The reagent syringe of a blood analyzer has three steel plungers in soft PTFE bushes. Please design the plate that clamps those bushes into the syringe body.

Measured from the plate's centre, a 12 mm plunger passes through the middle and a 6 mm one 15.5 mm to either side. The bush rims are 17 and 11 mm across and lie flush with the body's face, which is 20 x 52 mm. On the plate's other side lies a flat 2 mm steel flange with 14 and 8 mm holes for the plungers. Four M3 screws, at ±6 and ±22.5 mm, run through flange and plate into the body. The gap between flange and body may be up to 2 mm.

Liquid at 2 bar pushes each bush outward, over the ring between its plunger and a seat of 16 or 10 mm. A worn seal lets saline seep onto the plate. We build 2,000 analyzers a year, with one plate in each.

Flat faces on both sides call for a flat plate. It is laser-cut from 1.5 mm stainless 304, because seeping saline would rust plain steel, and tumbled to take off burrs that could cut into the soft bushes.

The plunger holes are 13 and 7 mm. That leaves 0.5 mm round each plunger, so only the bush guides it, and still covers a ring 2 mm wide on every bush rim. The flange's own larger holes would cover only 1.5 mm.

The liquid pushes with 0.2 MPa x (88 + 2 x 50) mm², about 38 N, or less than 10 N for each screw. The flange backs the plate, so 1.5 mm is thick enough. Between the plunger holes 5.5 mm of steel remains.

The outline follows the body's 20 x 52 mm with 2 mm corners, and the screw holes are 3.4 mm.

The part in FreeCAD (millimetres):

```python
"""Lyse gland."""

import FreeCAD as App
import Part
from FreeCAD import Vector

CLEAR = {2: 2.4, 2.5: 2.9, 3: 3.4, 4: 4.8}

PLUNGER_Y = 15.5
GLAND = 1.5
BARREL = (20, 52, 60)
DILUENT_D = 12
LYSE_D = 6
LYSE_BORES = [(0, DILUENT_D), (-PLUNGER_Y, LYSE_D), (PLUNGER_Y, LYSE_D)]
BARREL_SCREWS = [(x, y) for x in (-6, 6) for y in (-22.5, 22.5)]


def holes(places, d, depth=4):
    return [Part.makeCylinder(d / 2, depth + 2, Vector(x, y, -depth)) for x, y in places]


width, length = BARREL[:2]
plate = Part.makeBox(width, length, GLAND, Vector(-width / 2, -length / 2, -GLAND))
corners = [e for e in plate.Edges if e.BoundBox.ZLength > GLAND / 2]
plate = plate.makeFillet(2, corners)

cutters = holes(BARREL_SCREWS, CLEAR[3])
for y, d in LYSE_BORES:
    cutters += holes([(0, y)], d + 1)

result = plate.cut(cutters)
Part.show(result)
```
